- Locates a gripper finger on its jaw so that fingers can be swapped without setting them again.
- Datum: the joint face between jaw and finger.
- Jaw side: a Ø7.98 seat, 2 mm deep, where the sleeve stays for good.
- Finger side: a Ø8 H7 bore, at least 2.2 mm deep, which slips on and off by hand.
- An M5 screw passes through the middle.
- Two sleeves share up to 600 N across the joint.
- Oil mist; repeated finger changes.
- 3,000 a year.

Repeated finger changes would wear a soft sleeve, and the fit with the H7 bore depends on its outside. It is turned and parted off from 16MnCr5 bar, case-hardened, and ground outside to Ø8 h6. That gives a slip fit in the finger and 0.02 mm of interference in the jaw.

At 4 mm long it fills the 2 mm seat and stands 2 mm proud, short of the bottom of the finger's bore. The Ø5.3 bore clears the M5 screw and leaves a 1.35 mm wall. Chamfers of 0.3 mm lead it in at both ends, so either end can go first. With 300 N on each sleeve, the pressure is about 300 / (8 × 1.7) = 22 MPa.

The model, in CadQuery:

```python
"""Centring sleeve.

Origin: on the axis, in the end that sits at the bottom of the jaw's seat, 2 mm below the joint face; z points toward the finger.
"""

import cadquery as cq

EDGE = 0.3  # chamfers round the outside, at both ends
SLEEVE_D = 8
SLEEVE_BORE = 5.3
SLEEVE_L = 4

result = (
    cq.Workplane("XY")
    .circle(SLEEVE_D / 2)
    .extrude(SLEEVE_L)
    .edges("%CIRCLE")
    .chamfer(EDGE)
    .faces(">Z")
    .workplane()
    .hole(SLEEVE_BORE)
)
```
